This cap closes a pool robot's pump motor and hangs it under the hood. Heights are from the can's flange, upward. The can is 70.2 inside, with a Ø105 flange and four 4.5 holes on a 47.5 radius; the hood's roof lies at 50, with the same four holes, and round each a collar, 9.3 inside, hangs 3 down to centre a post. An O-ring of 79 x 2.5 seals the flange. A 608 bearing sits from 7 to 14 under a 1 mm wave washer that pushes with 30 N, and a 7 x 22 x 7 shaft seal from 17 to 24. Windings reach up to -3, out to radius 31.5. A lead socket with an M12 x 1.5 stem and an 18 mm hexagon enters from the side. Water must flow in all round to a Ø76 duct in the roof. The pump weighs about 1.7 kg and works 5 m deep, up to 35 °C. Yearly need: 4,000.

Three jobs meet here: sealing, holding a bearing and hanging the motor. One moulding in glass-filled PBT does them all.

The dome ends at 27.5, which leaves 22.5 under the roof. Round a Ø76 duct that is 5,370 mm² of inlet, more than the duct's own 4,540. Four posts run from the flange to the roof and are cored from both ends, so one set of screws holds the can and another the hood. A spigot 0.1 smaller in radius centres the cap in the can. The O-ring's groove is 2 deep, a squeeze of 20 %.

The bearing's seat is milled to 22.02, so that the outer ring can slide under its spring. The seal's pocket is moulded, with a lead-in above it. The lead socket's axis is at 17, so its hexagon's corners stay 2.6 above the 4 mm flange and a socket wrench can turn.

CAD program (build123d, mm):

```python
"""Pump cap. It closes the can, holds the upper bearing and the seal, and hangs from the hood by its four posts."""

from math import acos, cos, radians, sin, tan
from build123d import *

wall = 3
rib_t = 1.6
draft = 0.6
slope = tan(radians(draft))
screw_pilot = 3.3
boss_d = 9
hood_top = 265
socket_stem_d = 12
socket_stem = 8
cord_d = 2.5
groove_w = 3.3
groove_h = 2
seal_w = 7
pump_z = 212
stator_d = 70
can_bore = stator_d + 0.2
pump_screw_r, pump_ring_d = 47.5, 79
cap_flange_t, cap_top, cap_socket_y, cap_socket_z = 4, 27.5, 38, 17  # the socket's hexagon and its spanner turn clear of the flange
pump_bearings_z, pump_bearing_d, pump_bearing_w, pump_seal_z = (-56, 7), 22, 7, 17  # 608 bearings, 7 x 22 x 7 seal
pump_seats_d, preload_h = (pump_bearing_d - 0.04, pump_bearing_d + 0.02), 1  # the lower bearing takes the thrust; the upper one floats under a wave washer
roof_z = hood_top - wall - pump_z
ADD = Mode.ADD
CUT = Mode.SUBTRACT


def polar(r, angle):
    return r * cos(radians(angle)), r * sin(radians(angle))


def outline(corners, plane=Plane.XY):
    """A face through corners (x, y) or (x, y, radius)."""
    points, ends = [Vector(*c[:2]) for c in corners], []
    for k, (corner, p) in enumerate(zip(corners, points)):
        if len(corner) == 2:
            ends.append((p, None, p))
            continue
        a, b = (points[k - 1] - p).normalized(), (points[(k + 1) % len(points)] - p).normalized()
        half, r = acos(a.dot(b)) / 2, corner[2]
        ends.append((p + a * (r / tan(half)), p + (a + b).normalized() * (r / sin(half) - r), p + b * (r / tan(half))))
    edges = []
    for (start, middle, end), following in zip(ends, ends[1:] + ends[:1]):
        if middle is not None:
            edges.append(Edge.make_three_point_arc(start, middle, end))
        if (following[0] - end).length > 1e-6:
            edges.append(Edge.make_line(end, following[0]))
    return plane * Face(Wire(edges))


def slab(x, y, r=0, centre=(0, 0)):
    """A rectangle that reaches x and y each way from its centre, with corner radius r."""
    return outline([(centre[0] + a * x, centre[1] + b * y, r)[: 3 if r else 2] for a, b in ((1, -1), (1, 1), (-1, 1), (-1, -1))])


def turn(profile, mode=ADD):
    """Revolves a profile of (radius, z) about Z, at each current location."""
    add(Solid.revolve(outline(profile, Plane.XZ), 360, Axis.Z), mode=mode)


def pull(face, z0, z1, mode=ADD, angle=draft):
    """Extrudes a face from height z0 to z1 with draft: it narrows toward z1."""
    way = Vector(0, 0, z1 - z0)
    face = (face if face.normal_at().dot(way) > 0 else -face).translate((0, 0, z0))
    add(Solid.extrude_taper(face, way, angle) if angle else Solid.extrude(face, way), mode=mode)


def peg(d, z0, z1, mode=ADD):
    """A drafted boss or cored hole that is d across at z1 and wider at z0."""
    turn([(0, z0), (d / 2 + slope * abs(z1 - z0), z0), (d / 2, z1), (0, z1)], mode)


def rod(d, z0, z1, mode=ADD):
    add(Solid.make_cylinder(d / 2, abs(z1 - z0), Plane.XY.offset(min(z0, z1))), mode=mode)


def bore(d, z0, z1):
    rod(d, z0, z1, CUT)


def cored(d, mouth, floor):
    """A hole that is d across at its mouth and drafted toward its floor."""
    peg(d - 2 * slope * abs(floor - mouth), mouth, floor, CUT)


def rib(a, b, z0, z1, t=rib_t):
    """A drafted rib from a to b, rooted at z0, t thick at its free edge z1."""
    a, b = Vector(*a), Vector(*b)
    across = (b - a).normalized().cross(Vector(0, 0, t / 2 + slope * abs(z1 - z0)))
    pull(Face(Wire.make_polygon([a + across, b + across, b - across, a - across])), z0, z1)


def spokes(count, r0, r1, z0, z1, t=rib_t, start=0):
    with PolarLocations(0, count, start):
        rib((r0, 0), (r1, 0), z0, z1, t)


def facing(origin, way, x_dir=None):
    return Location(Plane(origin=origin, x_dir=x_dir, z_dir=way))


pump_posts = [polar(pump_screw_r, 45 + 90 * k) for k in range(4)]
cap_socket = facing((0, cap_socket_y - slope * cap_socket_z, cap_socket_z), (0, 1, slope), (1, 0, 0))
upper_seat_z = (pump_bearings_z[1] - 2, pump_bearings_z[1] + pump_bearing_w + preload_h)
machined = True

r, seat, ring = can_bore / 2 - 0.1, pump_bearing_d / 2, (pump_ring_d + cord_d) / 2
mouth_z, floor_z, deck = *upper_seat_z, cap_top - wall
with BuildPart() as cap:
    turn([(0, cap_top), (r + 0.4, cap_top, 4), (r + 0.7, cap_flange_t), (ring + 4, cap_flange_t), (ring + 4.05, groove_h + 0.5), (ring + 4, 0), (r, 0), (r - 0.06, -5.5), (r - 0.6, -6.5), (0, -6.5)])
    pull(slab(11, 6, 2, (0, cap_socket_y - 6)), 0, cap_top - 0.5)
    turn([(0, -6.5), (r - 2.2, -6.5), (r - 2.5, deck, 1), (seat + 3.2, deck, 1), (seat + 3, mouth_z), (seat + 0.5, mouth_z), (seat - 0.3, mouth_z + 0.8), (seat - 0.45, floor_z), (seat - 2, floor_z),
          (seat - 2, pump_seal_z), (seat, pump_seal_z), (seat, pump_seal_z + seal_w), (seat + 0.9, cap_top), (0, cap_top)], CUT)
    spokes(4, r - 1, pump_screw_r, cap_flange_t - 1, cap_top - 4, 2, 45)
    with Locations(*pump_posts):
        peg(boss_d - 0.4, 0, roof_z)
        for mouth in (0, roof_z):
            cored(screw_pilot, mouth, roof_z / 2)
    turn([(ring - groove_w / 2, 0), (ring + groove_w / 2, 0), (ring + groove_w / 2, groove_h), (ring - groove_w / 2, groove_h)], CUT)
    if machined:
        bore(pump_seats_d[1], mouth_z, floor_z)
        with Locations(cap_socket):
            bore(socket_stem_d, -socket_stem - 1, 1)

result = cap.part
```
